Gas collects at the inlet side of a chemical filter, and acid shut in there would swell as it warms. This line leads both back to the bath's overflow collar, and must never be closed. It carries about 1 litre a minute, either sulphuric acid and peroxide at up to 150 °C or buffered hydrofluoric acid at 25 °C. If its outlet were blocked it would see 0.2 MPa.

Datum is the bottom of the filter's vent socket, which opens upward, is 15 mm deep and takes 12.7 mm tube with a flare nut. All holes on the way lie on one level axis, 159 mm above the datum and straight behind it:

- plumbing board, 70 to 90 mm behind, hole 32 mm;
- sink wall, 125 to 135 mm, hole 32 mm;
- collar wall, 225 to 235 mm, hole 14 mm.

The inner tank's wall follows at 275 mm. Liquid in the collar normally stands below 130 mm. Please plan for 24 a year.

One line has to suit two acids that attack most other materials. PFA bears both, and 150 °C as well, so both baths get the same pipe.

It is a single length of tube with one bend: 159 mm up from the filter, then 245 mm level to the rear. There is no joint or valve between its ends that could leak or be shut by mistake. It never dips, so gas cannot be trapped behind a pocket of liquid.

The bend's radius is 30 mm. It is complete 40 mm before the plumbing board, so the tube passes all three walls straight. In the 32 mm holes it has nearly 10 mm of air round it, which keeps the hot tube off board and sink. The end stands 10 mm inside the collar, so drips fall into it, and leaves 30 mm to the inner tank. It lies above the collar's normal liquid level.

The tube is 12.7 mm outside and 9.5 mm inside. With the outlet blocked, the wall sees 0.2 × 9.5 / (2 × 1.6) = 0.6 MPa.

CAD program (OpenSCAD, mm):

```openscad
// Vent pipe. From the filter's inlet side back to the collar, with no valve in it: neither gas nor swelling acid can be shut in.
// The datum, the bottom of the filter's vent socket, lies at [-418, 315, 905]; y runs to the rear, z up.

$fn = 96;

LINE_Y = 830;
PLATE = 10;
COLLAR = [380, 560];
SOCKET = 15;
DOSE_D = 12.7;
DOSE_BORE = 9.5;
DOSE_R = 30;
BOARD_Y = 385;
PIPE_OUT = 70;
PIPE_Y = BOARD_Y - PIPE_OUT;
FILTER_AT = [-450, 740];
DOSE_Z = 1064;
MOUTH = 180;  // from the filter's middle
VENT_OFF = 32;
VENT_U = FILTER_AT[0] + VENT_OFF;
eps = 0.01;

points = [
    [VENT_U, PIPE_Y, FILTER_AT[1] + MOUTH - SOCKET],
    [VENT_U, PIPE_Y, DOSE_Z],
    [VENT_U, LINE_Y - COLLAR[1] / 2 + PLATE, DOSE_Z]
];

// A round rod along the pipe's path, longer by over at both ends.
module rod(d, radius, over = 0) {
    rise = points[1][2] - points[0][2] - radius;
    run = points[2][1] - points[1][1] - radius;

    // up from the filter
    translate(points[0] - [0, 0, over])
        cylinder(d = d, h = rise + over + eps);

    // bend
    translate(points[1] + [0, radius, -radius])
        rotate([90, 0, -90])
            rotate_extrude(angle = 90)
                translate([radius, 0])
                    circle(d = d);

    // back to the collar
    translate(points[1] + [0, radius - eps, 0])
        rotate([-90, 0, 0])
            cylinder(d = d, h = run + over + eps);
}

difference() {
    rod(DOSE_D, DOSE_R);
    rod(DOSE_BORE, DOSE_R, over = 1);
}
```
